Please design the side plate of a mecanum wheel. Two identical plates, one turned over, hold nine free rollers between them. We need 800 a year, for indoor use, and they are in plain sight.

Datum: wheel centre, z along the wheel axle. The hub's face is at z 12.5, with a 13.96 mm pilot 2 mm long, six M3 threads on a 32 mm circle starting at 30 degrees, and a 3 mm dowel at (16,0), standing 1.5 mm proud.

Roller axles are 44 mm long, with M2.5 threads in their ends. The first is centred at (41.3,0,0) and points along (0,1,1); the rest follow every 40 degrees. Each end must seat squarely on the plate. Treads are 19 mm across in the middle, 14 at the ends and 42 long, and roll on a 50.8 mm radius; nothing else may touch the floor. One axle end can see 212 N.

The axle ends are tilted 45 degrees to the hub's face, so the plate needs nine small seats square to the axles. Separate bent tabs would each stand on a narrow root. I press nine pleats into the plate instead: one flank of each is the seat, and the folded shape stiffens it against the 212 N.

The material is DC01, 1.52 mm thick, which takes the 2 mm inside bends at the pleats' feet and the 3 mm crests. It is chromed against rust and for looks. At 800 a year a simple press tool on laser-cut blanks is enough.

The outline has nine lobes that follow the pleats and end 2.4 mm inside the tread circle, so only rubber meets the floor. The bore is reamed to 14.03 mm and the dowel hole to 3.07 mm, with room for the chrome. They clock the two plates so that opposite seats face each other. The roller screws pass through 2.9 mm holes.

CAD program (CadQuery, mm):

```python
"""Right-hand plate."""

from math import acos, cos, radians, sin, tan
import cadquery as cq

M3_CLEAR = 3.4
WHEEL_D = 101.6
ROLLERS, ROLLER_ANGLE = 9, 45
ROLLER_D = 19
ROLLER_CIRCLE_R = (WHEEL_D - ROLLER_D) / 2
ROLLER_SPAN = 44  # between the two pleats that carry a roller
AXLE_HOLE = 2.9
PLATE_T, PLATE_BEND_R, PLATE_CREST_R = 1.52, 2, 3
PLATE_BORE, PLATE_PIN_HOLE = 14.03, 3.07  # reamed, with room for the chrome
RIDGE_ANGLE, VALLEY = 16.5, 3
PLATE_LOBE, PLATE_LOBE_R = ((43, 10), (48.6, 17), (48.3, 26), (41, 33)), 5  # radius and angle of one lobe's corners; they stay 2.4 inside the treads
HUB_W = 25
HUB_PCD = 32
HUB_SCREWS = 6
HUB_HOLES = [(HUB_PCD / 2 * cos(radians(a)), HUB_PCD / 2 * sin(radians(a))) for a in range(180 // HUB_SCREWS, 360, 360 // HUB_SCREWS)]
HUB_PIN = (HUB_PCD / 2, 0)  # a dowel in each end of one reamed hole clocks the plates, so that their pleats face each other
ROLLER_WAY = cq.Vector(0, sin(radians(ROLLER_ANGLE)), cos(radians(ROLLER_ANGLE)))


def pleats(lift, radius=55):
    """All that lies under a right-hand plate's inner face (lift 0) or outer face (lift PLATE_T): a flat with nine pleats."""
    pitch, rise, level = radians(360 / ROLLERS), radians(RIDGE_ANGLE), HUB_W / 2
    foot = (ROLLER_SPAN / 2 - level * ROLLER_WAY.z) / ROLLER_WAY.y
    apex = cq.Vector((foot + VALLEY - foot * cos(pitch)) / sin(pitch), foot, level)
    ridge = cq.Vector(cos(rise), -sin(rise), sin(rise)).normalized()
    back = cq.Vector(cos(pitch), -sin(pitch), 0).cross(ridge).normalized()
    crest = (ROLLER_WAY + back).normalized()
    slope = acos(crest.dot(ROLLER_WAY))
    section = (
        cq.Sketch()
        .polygon([(0, 0), (-22, -22 * tan(slope)), (22, -22 * tan(slope)), (0, 0)])
        .vertices(">Y")
        .fillet(PLATE_CREST_R + lift)
    )
    above = cq.Workplane("XY", origin=(0, 0, level + lift)).box(400, 400, 100, centered=(True, True, False))
    pleat = (
        cq.Workplane(cq.Plane(origin=apex + crest * (lift / cos(slope)) - ridge * 10, xDir=crest.cross(ridge), normal=ridge))
        .placeSketch(section)
        .extrude(70)
        .intersect(above)
    )
    ring = cq.Workplane("XY").polarArray(0, 0, 360, ROLLERS).eachpoint(lambda loc: pleat.val().moved(loc))
    form = (
        cq.Workplane("XY")
        .circle(80)
        .extrude(level + lift)
        .union(ring)
        .intersect(cq.Workplane("XY").circle(radius).extrude(40))
    )
    roots = [
        e
        for e in form.edges().vals()
        if e.geomType() != "CIRCLE" and all(abs(e.positionAt(t).z - level - lift) < 0.001 for t in (0, 0.5, 1))
    ]
    return form.newObject(roots).fillet(PLATE_BEND_R + PLATE_T - lift)


def roller_place(hand, k):
    """The middle of a wheel's roller k, with z along its axle."""
    turn = cq.Location(cq.Vector(0, 0, 0), cq.Vector(0, 0, 1), k * 360 / ROLLERS)
    return turn * cq.Location(cq.Vector(ROLLER_CIRCLE_R, 0, 0), cq.Vector(1, 0, 0), -hand * ROLLER_ANGLE)


def make_right_hand_plate():
    outer, inner = pleats(PLATE_T), pleats(0)
    corners = [(r, radians(a + k * 360 / ROLLERS)) for k in range(ROLLERS) for r, a in PLATE_LOBE]
    points = [(r * cos(a), r * sin(a)) for r, a in corners]
    outline = cq.Sketch().polygon(points + points[:1]).vertices().fillet(PLATE_LOBE_R)
    holes = (
        cq.Workplane("XY")
        .circle(PLATE_BORE / 2)
        .pushPoints(HUB_HOLES)
        .circle(M3_CLEAR / 2)
        .pushPoints([HUB_PIN])
        .circle(PLATE_PIN_HOLE / 2)
        .extrude(40)
    )
    plate = (
        cq.Workplane("XY", origin=(0, 0, 5))
        .placeSketch(outline)
        .extrude(30)
        .intersect(outer)
        .cut(inner)
        .cut(holes)
    )
    for k in range(ROLLERS):
        end = roller_place(1, k) * cq.Location(cq.Vector(0, 0, ROLLER_SPAN / 2))
        plate = plate.cut(cq.Workplane(cq.Plane(end)).circle(AXLE_HOLE / 2).extrude(2 * PLATE_T, both=True))
    return plate


result = make_right_hand_plate()
```
